This link joins a robot's upper arm to its forearm. Datum: J3 axis along y, z toward the wrist, x up.

It turns in a fork whose faces stand at y ±48.5; behind J3 stay within 90 mm of the axis. At +y the J3 reducer's flange seats at y 34: 72 mm pilot, twelve screws M3 on 84 mm. At -y a 65 x 7 mm bearing sits flush at y -48, and an 8 mm stop pin at (39.5, 0) takes 2.1 kN.

J4 runs along z at x 10. Its reducer's fixed ring seats at z 142.8: 60 mm pilot, eight M3 threads on 54 mm, 44 mm hole behind. The forearm's seam is at z 162, and the reducer's 80 mm flange turns inside this link just behind it.

Inside go a 10.6 mm harness and the J4 motor, 58 x 63 mm on its plate, shedding 22 W. Its belt must be reachable. Users want two M4 threads, 20 mm apart, on top. J3 peaks at 82 N m. IP40, 1,500 yearly.

Two reducers at right angles, with a motor and wiring between them, call for a hollow box. It is A356, gravity die cast round one sand core and milled from six sides, and the aluminium also carries off the motor's 22 W.

The walls are 4.2 mm, and 5.5 mm on the flat sides, which stand at ±48 mm and clear the fork by 0.5. The back is rounded to 52 mm radius, well inside the room for turning.

A 7 mm bulkhead at the front carries the J4 ring. Its screws go in from behind, so the back has a hatch of about 70 x 66 mm, just large enough for the motor on its plate. A 38 mm window in the belly lets fingers lead the belt on. These openings also support the core. In service a cap on four M3 screws closes the hatch and a rubber plug the window, for IP40 and to keep fingers off the running belt.

The stop pin sits 24.5 mm deep in a rib, since its load comes from the side. The two M4 threads stand on a raised pad with metal cast behind it.

The part in build123d (millimetres):

```python
"""Elbow."""

import math
from collections import namedtuple
from functools import cache
from build123d import *

Flat = namedtuple("Flat", "name side level top corners")
Pocket = namedtuple("Pocket", "name side level top outline")
Bore = namedtuple("Bore", "name side level top d at lead", defaults=((0, 0), 0))
Groove = namedtuple("Groove", "name side level top at radius width angles")
Drilled = namedtuple("Drilled", "name side level points d depth head top sink", defaults=(0, None, 0))
Tapped = namedtuple("Tapped", "name side level points d depth")
Reamed = namedtuple("Reamed", "name side level points d depth")


def polar(d, angles, at=(0, 0)):
    """Points on a circle of diameter d."""
    return [(at[0] + d / 2 * math.cos(math.radians(a)), at[1] + d / 2 * math.sin(math.radians(a))) for a in angles]


def spaced(count, first=0):
    return tuple(first + 360 * k / count for k in range(count))


def oblong(u0, v0, u1, v1, r):
    return [(u0, v0, r), (u1, v0, r), (u1, v1, r), (u0, v1, r)]


J4_OFFSET = 10
FOREARM_LENGTH = 300
J4_AT = (J4_OFFSET, 0)
PITCH = {2: 0.4, 2.5: 0.45, 3: 0.5, 4: 0.7, 5: 0.8, 8: 1.25}
CLEAR = {2: 2.4, 2.5: 2.9, 3: 3.4, 4: 4.5, 5: 5.5, 8: 9}  # ISO 273, medium
DRILL_POINT = 140
TAP_RUNOUT = 3  # pitches drilled past a thread
LEAD = 0.5  # lead-in chamfer
SEAT_GRIP = 0.03  # N7, for an idle bearing's outer ring; it lies captive between its shoulder and the pivot's
PIN_GRIP = 0.02
DOWEL_D, DOWEL_LENGTH = 4, 10
Gear = namedtuple("Gear", "hub_d hub_pcd hub_angles screw od pcd angles front back body_d length mesh_d lid shaft_d bore shaft_from shaft_to")
SIDE_FREE = (20, 60, 120, 160, 200, 240, 300, 340)
GEAR_3 = Gear(70, 62, spaced(12, 22), 3, 90, 84, spaced(12, 15), 11, 19, 72, 36, 50.8, 3, 14, 0, -21, 32)
GEAR_4 = Gear(60, 54, SIDE_FREE, 3, 80, 74, SIDE_FREE, 13, 20, 64, 32, 43.2, 3, 28, 19, -22, 29.5)
Pivot = namedtuple("Pivot", "journal od width bore pilot reach flange_d flange_t pcd angles play hole")
PIVOT_3 = Pivot(50, 65, 7, 44, 53, 10, 66, 2.5, 60, spaced(6, 10), 0.6, 3.6)
Stop = namedtuple("Stop", "radius d length sunk play angle")
STOP_1, STOP_2, STOP_3, STOP_5 = Stop(67, 12, 32, 24, 0.2, 180), Stop(52, 8, 35, 29, 0.8, 270), Stop(39.5, 8, 30, 24.5, 0.8, 0), Stop(33, DOWEL_D, DOWEL_LENGTH, 7, 2, 270)
STOP_AT = {stop: polar(2 * stop.radius, [stop.angle])[0] for stop in (STOP_1, STOP_2, STOP_3, STOP_5)}
GAUGE_HOLE = (4, 5)
J3_GAUGE = [(-38, 40)]
COVER_THREAD = 6.5
J3_HUB_Y = 53
ELBOW_TOP, ELBOW_SIDE, ELBOW_R, ELBOW_WALL, ELBOW_FULL = 54, 48, 52, 4.2, 7
J4_SEAM = 162
ELBOW_ROWS = [(0, -50, 58), (35, -50, 55.5), (70, -48.5, 50.5), (100, -45.5, 48.3), (122, -42, 47.7), (142, -38, 47.6), (J4_SEAM + 4, -33.4, 47.5)]  # z, belly, half width
FORE_REAR = J4_SEAM + 0.8 - FOREARM_LENGTH
J4_HUB_Z = FOREARM_LENGTH + FORE_REAR - GEAR_4.back
BULKHEAD_Z, BULKHEAD_HOLE = J4_HUB_Z - 7, 44
J3_SEAT_Y = J3_HUB_Y - GEAR_3.back
HATCH_Z, HATCH_Y, HATCH_X = -24, (-39.5, 27.5), (-31, 39)
CAP_SCREWS = [(x, y) for x in (-37.5, 42.5) for y in (-26, 14)]
PAD_Z, PAD_SIZE, PAD_HOLES, PAD_TOP = 40, (42, 18), 20, ELBOW_TOP + 1.5
PAD_OUTLINE = oblong(-PAD_SIZE[0] / 2, PAD_Z - PAD_SIZE[1] / 2, PAD_SIZE[0] / 2, PAD_Z + PAD_SIZE[1] / 2, 8.9)
J4_PLATE_SCREWS = polar(66.4, (145, 270), J4_AT)
IDLE_BOSS_END = PIVOT_3.od / 2 + 4  # the boss of the J3 bearing ends short of the J4 brake
BELT_WINDOW_AT, BELT_WINDOW_D, BELLY_SLOPE = (-43.8, -6, 111), 38, 9  # in the belly: fingers lead the J4 belt on, and a gauge reads its tension
ELBOW_RIB, ELBOW_EARTH = (31, -20, 11), (35, -33)  # the rib takes the stop pin and the earth screw: from x, to y, to z
ELBOW_TIE = (43.5, 0)
J4_GAUGE_Z = (141, -132)  # in the bellies of elbow and forearm
GAUGE_SEAT_X = -37
ELBOW_CUTS = [
    Flat("drive side", "+Y", ELBOW_SIDE, ELBOW_SIDE + 12, (-55, -55, 58, 125)),
    Bore("room for the J3 case", "+Y", J3_SEAT_Y, ELBOW_SIDE, GEAR_3.od + 1),
    Bore("J3 case pilot", "+Y", J3_SEAT_Y - 19, J3_SEAT_Y, GEAR_3.body_d, lead=LEAD),
    Tapped("J3 case threads", "+Y", J3_SEAT_Y, polar(GEAR_3.pcd, GEAR_3.angles), 3, 9.5),
    Reamed("J3 gauge hole", "+Y", ELBOW_SIDE, J3_GAUGE, *GAUGE_HOLE),
    Flat("idle side", "-Y", -ELBOW_SIDE, -ELBOW_SIDE - 12, (-55, -55, 58, 125)),
    Bore("bearing seat", "-Y", PIVOT_3.width - ELBOW_SIDE, -ELBOW_SIDE, PIVOT_3.od - SEAT_GRIP, lead=LEAD),
    Bore("cable opening", "-Y", 11 - ELBOW_SIDE, PIVOT_3.width - ELBOW_SIDE, PIVOT_3.od - 4),
    Reamed("stop pin hole", "-Y", -ELBOW_SIDE, [STOP_AT[STOP_3]], STOP_3.d - PIN_GRIP, STOP_3.sunk + 0.3),
    Flat("front face", "+Z", J4_SEAM, J4_SEAM + 5, (-40, -52, 58, 52)),
    Bore("room for the J4 case", "+Z", J4_HUB_Z + 3, J4_SEAM, GEAR_4.od + 1.5, J4_AT),
    Bore("J4 hub pilot", "+Z", J4_HUB_Z, J4_HUB_Z + 3, GEAR_4.hub_d, J4_AT, LEAD),
    Bore("shaft hole", "+Z", BULKHEAD_Z - 3, J4_HUB_Z, BULKHEAD_HOLE, J4_AT),
    Drilled("J4 hub screw holes", "+Z", J4_HUB_Z, polar(GEAR_4.hub_pcd, GEAR_4.hub_angles, J4_AT), CLEAR[3], 10),
    Tapped("motor plate threads", "+Z", J4_HUB_Z + 3, J4_PLATE_SCREWS, 4, 13),
    Drilled("standoff screw hole", "+Z", J4_HUB_Z + 3, [ELBOW_TIE], CLEAR[3], 12),
    Pocket("seat of the cap", "-Z", HATCH_Z, -ELBOW_R - 1, oblong(-62, HATCH_Y[0], 66, HATCH_Y[1], 11)),
    Tapped("cap and earth threads", "-Z", HATCH_Z, CAP_SCREWS + [ELBOW_EARTH], 3, COVER_THREAD),
    Bore("seat of the gauge", "-X", GAUGE_SEAT_X, GAUGE_SEAT_X - 4, 8, (0, J4_GAUGE_Z[0])),
    Reamed("gauge hole", "-X", GAUGE_SEAT_X, [(0, J4_GAUGE_Z[0])], *GAUGE_HOLE),
    Flat("user pad", "+X", PAD_TOP, PAD_TOP + 3, (-PAD_SIZE[0], PAD_Z - PAD_SIZE[1], PAD_SIZE[0], PAD_Z + PAD_SIZE[1])),
    Tapped("user threads", "+X", PAD_TOP, [(-PAD_HOLES / 2, PAD_Z), (PAD_HOLES / 2, PAD_Z)], 4, 7),
]
ELBOW_BACK_FACE = Bore("seat of the hub screws", "-Z", BULKHEAD_Z, BULKHEAD_Z - 4, 76.5, J4_AT)
SIDES = {"+X": (1, 0, 0), "-X": (-1, 0, 0), "+Y": (0, 1, 0), "-Y": (0, -1, 0), "+Z": (0, 0, 1), "-Z": (0, 0, -1)}


def point(side, level, p):
    xyz = list(p[:2])
    xyz.insert("XYZ".index(side[-1]), level)
    return Vector(*xyz)


def spot(side, level, p=(0, 0)):
    """A place on a face, with its z axis pointing out of that side."""
    return Plane(point(side, level, p), x_dir=(0, 1, 0) if side[1] == "X" else (1, 0, 0), z_dir=SIDES[side]).location


def spots(side, level, points):
    return [spot(side, level, p) for p in points]


def corners_of(outline):
    """For each corner of an outline: where its arc starts, its middle, its end and its centre."""
    found = []
    for before, corner, after in zip(outline[-1:] + outline[:-1], outline, outline[1:] + outline[:1]):
        p, r = Vector(*corner[:2]), corner[2]
        a, b = (Vector(*before[:2]) - p).normalized(), (Vector(*after[:2]) - p).normalized()
        half, inward = math.acos(a.dot(b)) / 2, (a + b).normalized()
        found.append([tuple(v)[:2] for v in (p + a * r / math.tan(half), p + inward * (r / math.sin(half) - r), p + b * r / math.tan(half), p + inward * r / math.sin(half))])
    return found


def wire(axis, level, outline):
    corners, edges = [[point(axis, level, p) for p in c] for c in corners_of(outline)], []
    for (start, middle, end, _), following in zip(corners, corners[1:] + corners[:1]):
        if (end - start).length > 1e-6:
            edges.append(Edge.make_three_point_arc(start, middle, end))
        if (following[0] - end).length > 1e-6:
            edges.append(Edge.make_line(end, following[0]))
    return Wire(edges)


def grown(outline, by):
    """An anticlockwise outline moved outward."""
    out = []
    for before, corner, after in zip(outline[-1:] + outline[:-1], outline, outline[1:] + outline[:1]):
        p = Vector(*corner[:2])
        a, b = (p - Vector(*before[:2])).normalized(), (Vector(*after[:2]) - p).normalized()
        p += Vector(a.Y + b.Y, -a.X - b.X) * by / (1 + a.dot(b))
        out.append((p.X, p.Y, corner[2] and corner[2] + by * math.copysign(1, a.cross(b).Z)))
    return out


def prism(axis, start, end, outline, draft=0):
    """An outline drawn from start to end along an axis, widening by the draft angle."""
    if draft:
        return Solid.make_loft([wire(axis, start, outline), wire(axis, end, grown(outline, abs(end - start) * math.tan(math.radians(draft))))], True)
    return Solid.extrude(Face(wire(axis, start, outline)), point(axis, end - start, (0, 0)))


def rod(axis, start, end, d, at=(0, 0), end_d=None):
    """A cylinder or cone from start to end along an axis."""
    base = Plane(spot(("+" if end > start else "-") + axis[-1], start, at))
    return Solid.make_cylinder(d / 2, abs(end - start), base) if end_d is None else Solid.make_cone(d / 2, end_d / 2, abs(end - start), base)


def block(x0, x1, y0, y1, z0, z1):
    return Solid.make_box(abs(x1 - x0), abs(y1 - y0), abs(z1 - z0), Plane((min(x0, x1), min(y0, y1), min(z0, z1))))


def lathed(profile):
    """A solid of revolution about z from corners (diameter, z)."""
    return Solid.revolve(Face(Wire.make_polygon([(d / 2, 0, z) for d, z in profile])), 360, Axis.Z)


def tap_drill(d):
    return round(d - PITCH[d] + 1e-6, 2)


def cutters(f):
    """The solids that a machined feature takes away."""
    if isinstance(f, Flat):
        return [prism(f.side, f.level, f.top, oblong(*f.corners, 0))]
    if isinstance(f, Pocket):
        return [prism(f.side, f.level, f.top, f.outline)]
    if isinstance(f, Bore):
        h = abs(f.top - f.level)
        mouth = [(f.d, h - f.lead), (f.d + 2 * f.lead, h)] if f.lead else [(f.d, h)]
        return [spot(f.side, f.level, f.at) * lathed([(0, 0), (f.d, 0), *mouth, (0, h)])]
    if isinstance(f, Groove):
        spine = polar(2 * f.radius, (f.angles[0], sum(f.angles) / 2, f.angles[1]), f.at)
        return [Solid.extrude(Face(bean(f.level, spine, f.width / 2, f.side)), point(f.side, f.top - f.level, (0, 0)))]
    cone = 0.5 / math.tan(math.radians(DRILL_POINT / 2))
    if isinstance(f, Drilled):
        h = abs(f.top - f.level) if f.head else 0
        mouth = [(0, h), (f.head, h), (f.head, 0), (f.d, 0)] if f.head else [(0, 0), (f.sink, 0), (f.d, (f.d - f.sink) / 2)] if f.sink else [(0, 0), (f.d, 0)]
        profile = [*mouth, (f.d, -f.depth), (0, -f.depth - cone * f.d)]
    else:
        core, deep = (tap_drill(f.d), f.depth + TAP_RUNOUT * PITCH[f.d]) if isinstance(f, Tapped) else (round(f.d - 0.2, 1), f.depth + 1)
        profile = [(0, 0), (f.d, 0), (f.d, -f.depth), (core, -f.depth), (core, -deep), (0, -deep - cone * core)]
    return [place * lathed(profile) for place in spots(f.side, f.level, f.points)]


def machine(*features):
    """Takes machined features off the part that is being built."""
    for feature in features:
        add(cutters(feature), mode=Mode.SUBTRACT, clean=False)


def eased(rows, count):
    """Rows at even steps, on curves that pass through the given ones and never overshoot them."""
    steps = [math.dist(a[:3], b[:3]) for a, b in zip(rows, rows[1:])]
    rates = [[(v - u) / h for u, v in zip(a, b)] for a, b, h in zip(rows, rows[1:], steps)]
    slopes = [rates[0], *([2 * p * q / (p + q) if p * q > 0 else 0 for p, q in zip(a, b)] for a, b in zip(rates, rates[1:])), rates[-1]]
    out = []
    for i in range(count):
        s, k = i * sum(steps) / (count - 1), 0
        while k < len(steps) - 1 and s > steps[k]:
            s, k = s - steps[k], k + 1
        t, h = s / steps[k], steps[k]
        out.append([(1 + 2 * t) * (1 - t) ** 2 * a + t * (1 - t) ** 2 * h * p + t * t * (3 - 2 * t) * b + t * t * (t - 1) * h * q for a, b, p, q in zip(rows[k], rows[k + 1], slopes[k], slopes[k + 1])])
    return out


def oval(z, x, a, b, full, lean=0, far=None):
    """A section at height z about x: half sizes a and b, or far toward +y; full 2 is an ellipse, 7 nearly square; its flanks lean in for draft."""
    count, points = 48, []
    for c, s in polar(2, spaced(count, -7.5 if far else 7.5)):
        r = (abs(c) ** full + abs(s) ** full) ** (-1 / full)
        points.append(Vector(x + a * r * c, ((far if far and s > 0 else b) - lean * a * r * abs(c)) * r * s, z))
    return Wire([Edge.make_spline(points, periodic=True, parameters=list(range(count + 1)))])


def bean(level, spine, r, axis="Y"):
    """A curved slot of half width r at that level, along the arc through three points."""
    arc = Edge.make_three_point_arc(*(point(axis, level, p) for p in spine))
    left, right = ([arc @ t + (arc % t).cross(point(axis, way * r, (0, 0))) for t in (0, 0.5, 1)] for way in (1, -1))
    return Wire([Edge.make_three_point_arc(*left), Edge.make_three_point_arc(left[2], arc @ 1 + (arc % 1) * r, right[2]),
                 Edge.make_three_point_arc(*right[::-1]), Edge.make_three_point_arc(right[0], arc @ 0 - (arc % 0) * r, left[0])])


def barrel_end(r):
    """Rise and half length of the sections that close a round end."""
    return [(r * math.sin(math.radians(a)), r * math.cos(math.radians(a))) for a in (11, 22, 33, 44, 55, 66, 77, 88)]


@cache
def elbow_skin(wall=0):
    middle, wide = ELBOW_TOP - ELBOW_R, ELBOW_ROWS[0][2]
    rows = [(-rise, middle, a, wide - wall) for rise, a in barrel_end(ELBOW_R - wall)[::-1]]
    rows += [(z, (ELBOW_TOP + belly) / 2, (ELBOW_TOP - belly) / 2 - wall, b - wall) for z, belly, b in eased(ELBOW_ROWS, 17)]
    return Solid.make_loft([oval(*row, ELBOW_FULL, 0.02) for row in rows])


@cache
def elbow_body():
    """With the raised user pad, whose flanks slope down into the top."""
    with BuildPart() as body:
        add([elbow_skin(), prism("X", PAD_TOP + 1.5, ELBOW_TOP - 1.5, grown(PAD_OUTLINE, -1.5), 45)])
    return body.part


BELT_WINDOW = Pos(*BELT_WINDOW_AT) * Rot(0, BELLY_SLOPE - 90, 0)  # in the elbow; z points out


@cache
def elbow_room():
    with BuildPart() as room:
        add(elbow_skin(ELBOW_WALL))
        add(block(-60, 60, 5.5 - ELBOW_SIDE, ELBOW_SIDE - 5.5, HATCH_Z + 10, BULKHEAD_Z - 1), mode=Mode.INTERSECT)
        add([block(-60, 60, HATCH_Y[1] - 0.5, 60, -60, 50), block(-60, 60, HATCH_Y[0] + 0.5, -60, -60, IDLE_BOSS_END)], mode=Mode.SUBTRACT)  # seats of gear and bearing
        add(prism("X", PAD_TOP - 12, 60, oblong(-16, PAD_Z - 6, 16, PAD_Z + 6, 5.5)), mode=Mode.SUBTRACT)
        add(prism("Z", HATCH_Z - 4, HATCH_Z + 11, oblong(HATCH_X[0], HATCH_Y[0] + 0.7, HATCH_X[1], HATCH_Y[1] - 0.7, 2)))
        add(prism("Z", HATCH_Z - 5, ELBOW_RIB[2], oblong(ELBOW_RIB[0], -60, 70, ELBOW_RIB[1], 3)), mode=Mode.SUBTRACT)
        add(BELT_WINDOW * lathed([(0, -ELBOW_WALL - 2), (BELT_WINDOW_D, -ELBOW_WALL - 2), (BELT_WINDOW_D, 0.4), (BELT_WINDOW_D - 6, 10), (0, 10)]))
        add(rod("Y", -ELBOW_SIDE - 4, 0, PIVOT_3.od - 8))
        add([rod("Y", 20, ELBOW_SIDE, GEAR_3.body_d - 4), rod("Y", J3_SEAT_Y + 1.5, ELBOW_SIDE + 4, GEAR_3.od - 3)])
        add([rod("Z", BULKHEAD_Z - 3, J4_SEAM, BULKHEAD_HOLE - 4, J4_AT), rod("Z", J4_HUB_Z + 4.5, J4_SEAM + 6, GEAR_4.od - 3, J4_AT)])
    return room.part


with BuildPart() as elbow:
    add(elbow_body())
    add(elbow_room(), mode=Mode.SUBTRACT)
    machine(*ELBOW_CUTS, ELBOW_BACK_FACE)

result = elbow.part
```
